- Four of these, spaced at 90 degrees, square an electrode holder by hand: one is backed off and the opposite one driven in.
- Datum: the point where the screw's end meets the tilting plate, 46 mm from the holder's upright axis. The screw's axis rises outward from there, 40 degrees off vertical. The plate's cone is square to it.
- A fixed plate of blackened C45 has an M8 hole on this axis, from 9 to 30 mm above datum.
- Adjustment: 1.5 degrees either way, up to 1 mm along the screw.
- Thrust: up to 1,100 N, from 490 N hanging 50 mm off centre, over a lever of at least 23 mm.
- Room: a flange's edge passes 21 mm from the axis, 45 mm from datum. Over two of the screws, a flat platen crosses the axis at 89 mm. Fingers must get in.
- Oil splashes and mist; adjusted at each electrode change.
- 800 a year.

The toolmaker sets these by feel, so the screw has its own finger grip. That is enough for light electrodes only. Against 1,100 N, with a friction of 0.15, the screw takes about 1.1 N m, which is 100 N at the head's rim and more than oily fingers can give. So a 5 mm hole crosses the head at mid-height, for a 4.5 mm tommy bar. Held 60 mm from the screw's axis, the bar takes 18 N. The flange keeps it from going all the way round, but it swings a little over half a turn, and then goes into the hole's other end.

The head is 22 mm across and 13 mm high, with 18 shallow flutes milled round it. It leaves 10 mm to the flange's edge for a fingertip.

The shank is 40 mm long: 9 mm to reach the cone, 21 mm in the plate's thread, and 10 mm between plate and head. The adjustment takes no more than 1 mm each way, so the head never lands on the plate. One turn of the M8 thread moves the end 1.25 mm.

The end is flat, 6 mm across. The cone is round, so the two touch along a line, where the pressure peaks at about 300 MPa. Once the plate is tilted, the end bears on its rim and will dent the cone a little. The end is also the smallest section under load: 1,100 / 28 = 39 MPa.

It is turned from 304 stainless and passivated. A coating would rub off at the end and in the thread. Running in carbon steel, it is also less likely to seize than in a stainless plate.

The model, in OpenSCAD:

```openscad
// Tilt screw. The head stands on z = 0, and the screw's end, the brief's datum, is at z = -40.

$fn = 96;

PITCH = 1.25;
JACK_D = 8;
JACK_L = 40;
JACK_HEAD_D = 22;
JACK_HEAD_H = 13;
JACK_FLUTE_D = 3;
JACK_FLUTES = 18;
JACK_BAR_HOLE_D = 5;

eps = 0.01;

// A turned thread, from the relief at its shoulder to its chamfered tip.
module stud(d, pitch, length) {
    core = d - 1.6 * pitch;
    rotate_extrude()
        polygon([
            [0, -length],
            [d / 2 - 1, -length],
            [d / 2, -length + 1],
            [d / 2, -2 * pitch],
            [core / 2, -2 * pitch],
            [core / 2, eps],
            [0, eps]
        ]);
}

module head() {
    difference() {
        union() {
            cylinder(d = JACK_HEAD_D, h = JACK_HEAD_H - 1);
            translate([0, 0, JACK_HEAD_H - 1])
                cylinder(d1 = JACK_HEAD_D, d2 = JACK_HEAD_D - 2, h = 1);
        }
        for (i = [0 : JACK_FLUTES - 1])
            rotate([0, 0, i * 360 / JACK_FLUTES])
                translate([JACK_HEAD_D / 2 + 1, 0, -eps])
                    cylinder(d = JACK_FLUTE_D, h = JACK_HEAD_H + 2 * eps);
        // Cross hole for a tommy bar; each end opens midway between two flutes.
        translate([0, 0, JACK_HEAD_H / 2])
            rotate([90, 0, 0])
                cylinder(d = JACK_BAR_HOLE_D, h = JACK_HEAD_D + 2 * eps, center = true);
    }
}

union() {
    stud(JACK_D, PITCH, JACK_L);
    head();
}
```
